- A recess behind a generator door's turning handle. It bears the handle's spindle and ends its quarter turn.
- Datum: spindle axis, door's outer face. The 2 mm door has an 85 mm hole here, and a 12.5 mm hole for a 12 mm lock barrel, 54 mm toward the hinge.
- Handle: shoulder 17 mm deep; round spindle tapering from 14 mm there to 13.2 mm at the cam. The grip is 30 mm wide, its underside 9 mm outside the door.
- Cam: 39 to 44 mm deep. Shut, its 24 mm wide arm points to the post. It opens 90° anticlockwise, seen from outside. A tail reaches 44 mm from the axis; its leading edge lies 138° anticlockwise of the arm.
- Lock's tongue: 40 to 43 mm deep, reaching 36 mm from the lock's axis. Locked, its end blocks the tail; it unlocks 90° anticlockwise, seen from outside.
- The post's catch begins 30 mm from the axis.
- Loads: 70 N by hand at 50 mm radius; 140 N pulling the spindle inward.
- Sun, rain, -20 to 40 °C.
- 4,800 yearly.

Bearing, finger recess, lock surround and stops come out of one mould, which 4,800 a year can carry. Glass-filled nylon gives a stiff part that needs no paint and lets a metal spindle turn dry.

- **Recess:** 80 across at the mouth, which leaves 25 for fingers on each side of the grip. Its floor at 17 carries the handle's shoulder, so the 140 N passes through the shield onto the door's face and not into the screws.
- **Sleeve:** it runs back to 38.7 and leaves the cam 0.3 of end play. Its bore tapers with the spindle.
- **Stops:** two ribs on the back, one for the arm when shut and one for the tail when open. Each stands with its 18 mm side along the push. A hand gives 70 x 50 / 22 = 160 N, which is about 16 MPa at the root.
- **Shield:** 5 thick and hollow behind, with a boss round each of four M5 screws. Walls stay near 3, so it cools evenly.

CAD program (FreeCAD, mm):

```python
"""Latch cup."""

import math
import FreeCAD as App
import Part
from FreeCAD import Vector

Z = Vector(0, 0, 1)
BRACKET_T = 3
T = 2  # sheet
LAND = 34
CUP_T = 5
CUP_D = 84
CUP_DEEP = 20
LATCH_TURN = 90
CUP_HOLES = ((45, -38), (45, 38), (-34, -37), (-34, 37))
LOCK_X = -54
LOCK_D = 12
DRAFT = 1
SKIN = 3
SPINDLE_D = 14
CAM_W = 24
CAM_T = 5
STOP_RIB = (3.8, 18)
CAM_Z, CUP_PLAY, CAM_STOP = -LAND - T - BRACKET_T, 0.3, (22, -(CAM_W + STOP_RIB[1]) / 2)
TONGUE_L = 36
TAIL_ANGLE = 180 + math.degrees(math.asin(TONGUE_L / LOCK_X))
CLEAR = {2.2: 3, 2.9: 3.4, 4: 4.5, 5: 5.5, 6: 6.6, 8: 9, 10: 11, 12: 13.5, 16: 17.5}


def about(size, middle=0):
    return middle - size / 2, middle + size / 2


def polar(radius, angle):
    return Vector(radius * math.cos(math.radians(angle)), radius * math.sin(math.radians(angle)), 0)


def joined(edges):
    """A closed wire of these edges, with straight lines across the gaps."""
    path = []
    for edge, following in zip(edges, edges[1:] + edges[:1]):
        path.append(edge)
        end, start = edge.valueAt(edge.LastParameter), following.valueAt(following.FirstParameter)
        if (start - end).Length > 1e-6:
            path.append(Part.makeLine(end, start))
    return Part.Wire(path)


def turned(profile):
    """Revolves (r, z) points about z. A third figure rounds that corner."""
    points = [Vector(point[0], 0, point[1]) for point in profile]
    edges, last = [], points[0]
    for i in range(1, len(points)):
        corner = points[i]
        if len(profile[i]) == 3:
            r = profile[i][2]
            back = (points[i - 1] - corner).normalize()
            on = (points[(i + 1) % len(points)] - corner).normalize()
            half = back.getAngle(on) / 2
            start, end = corner + back * (r / math.tan(half)), corner + on * (r / math.tan(half))
            middle = corner + (back + on).normalize() * (r / math.sin(half) - r)
            edges += [Part.makeLine(last, start), Part.Arc(start, middle, end).toShape()]
            last = end
        else:
            edges.append(Part.makeLine(last, corner))
            last = corner
    edges.append(Part.makeLine(last, points[0]))
    return Part.Face(Part.Wire(edges)).revolve(Vector(0, 0, 0), Z, 360)


def lean(height, angle=DRAFT):
    return height * math.tan(math.radians(angle))


def drafted(xs, ys, zs, angle=DRAFT):
    """A box that has these limits at the first z and narrows toward the second."""
    sections = []
    for z, inset in zip(zs, (0, lean(abs(zs[1] - zs[0]), angle))):
        x0, x1, y0, y1 = xs[0] + inset, xs[1] - inset, ys[0] + inset, ys[1] - inset
        sections.append(Part.makePolygon([Vector(x0, y0, z), Vector(x1, y0, z), Vector(x1, y1, z),
                                          Vector(x0, y1, z), Vector(x0, y0, z)]))
    return Part.makeLoft(sections, True, True)


def cone(start, way, d, length, angle=DRAFT):
    """A round boss or cored hole that widens from its start."""
    return Part.makeCone(d / 2, d / 2 + lean(length, angle), length, Vector(*start), way)


def shield(inset, z):
    """The outline of the plate, moved inward by inset."""
    tip, top, side = Vector(-75, 0, 0), Vector(8, 61, 0), Vector(62, 46, 0)
    # arcs that are level at the top and run to (-76, 0) and to the side
    rear_r = ((top.x + 76) ** 2 + top.y ** 2) / (2 * top.y)
    front_r = ((side.x - top.x) ** 2 + (top.y - side.y) ** 2) / (2 * (top.y - side.y))
    rear, front = top - Vector(0, rear_r, 0), top - Vector(0, front_r, 0)
    # directions in which the rounded corners meet their neighbours
    flank = 90 + math.degrees(math.atan2(76, 55))
    hip = flank - math.degrees(math.acos(((tip - rear).dot(polar(1, flank)) - 50) / (rear_r - 50)))
    brow = math.degrees(math.acos((side.x - 20 - top.x) / (front_r - 20)))
    upper = [
        (front + polar(front_r - 20, brow), 20, 0, brow),
        (front, front_r, brow, 90),
        (rear, rear_r, 90, hip),
        (rear + polar(rear_r - 50, hip), 50, hip, flank),
    ]
    nose = (tip - Vector(12 / math.cos(math.radians(flank)), 0, 0), 12, flank, 360 - flank)
    lower = [(Vector(c.x, -c.y, 0), radius, 360 - a1, 360 - a0) for c, radius, a0, a1 in reversed(upper)]
    return joined([Part.makeCircle(radius - inset, c + Vector(0, 0, z), Z, a0, a1)
                   for c, radius, a0, a1 in upper + [nose] + lower])


def cored_plate(outline, t, holes, *lands):
    """A plate that is hollow behind, but for its rim, the lands and a boss round each screw."""
    plate = Part.makeLoft([outline(0, 0), outline(lean(t, 2 * DRAFT), t)], True, True)
    plate = plate.makeFillet(t / 3, [e for e in plate.Edges if abs(e.CenterOfMass.z - t) < 0.01])
    deep = t - SKIN
    hollow = Part.makeLoft([outline(SKIN, 0), outline(SKIN + lean(deep, 4 * DRAFT), deep)], True, True)
    for x, y, radius in list(lands) + [(*at, 6) for at in holes]:
        hollow = hollow.cut(cone((x, y, 0), Z, 2 * radius, deep, 4 * DRAFT))
    plate = plate.cut(hollow)
    plate = plate.makeFillet(0.5, [e for e in plate.Edges if abs(e.CenterOfMass.z - deep) < 0.01])
    for at in holes:
        plate = plate.cut(cone((*at, 0), Z, CLEAR[5], t, 2 * DRAFT))
    return plate


r, floor, foot, root = CUP_D / 2, SKIN - CUP_DEEP, CAM_Z + CUP_PLAY, 2 * SKIN - CUP_DEEP
part = cored_plate(shield, CUP_T, CUP_HOLES, (0, 0, r), (LOCK_X, 0, LOCK_D / 2 + SKIN))
part = part.fuse(turned([(0, 0), (r, 0), (r - 4, -CUP_DEEP, 5), (10.5, -CUP_DEEP, 1), (10, foot), (0, foot)]))

# two ribs stop the cam's arm when shut and its tail when open
stop = drafted(about(STOP_RIB[0]), about(STOP_RIB[1] + 2 * lean(root - CAM_Z)), (root, CAM_Z - CAM_T))
shut = App.Placement(Vector(*CAM_STOP, 0), App.Rotation())
opened = (App.Placement(Vector(0, 0, 0), App.Rotation(Z, TAIL_ANGLE + LATCH_TURN))
          * App.Placement(Vector(26, STOP_RIB[1] / 2, 0), App.Rotation()))
for place in (shut, opened):
    part = part.fuse(stop.transformed(place.toMatrix()))
part = part.removeSplitter()

part = part.cut(turned([(0, CUP_T), (r - 2, CUP_T), (r - 6.5, floor, 2), (0, floor)]))
part = part.cut(cone((0, 0, floor), -Z, SPINDLE_D + 0.3, floor - foot, -DRAFT))
part = part.cut(cone((LOCK_X, 0, 0), Z, LOCK_D + 0.2, CUP_T))

result = part
Part.show(result)
```
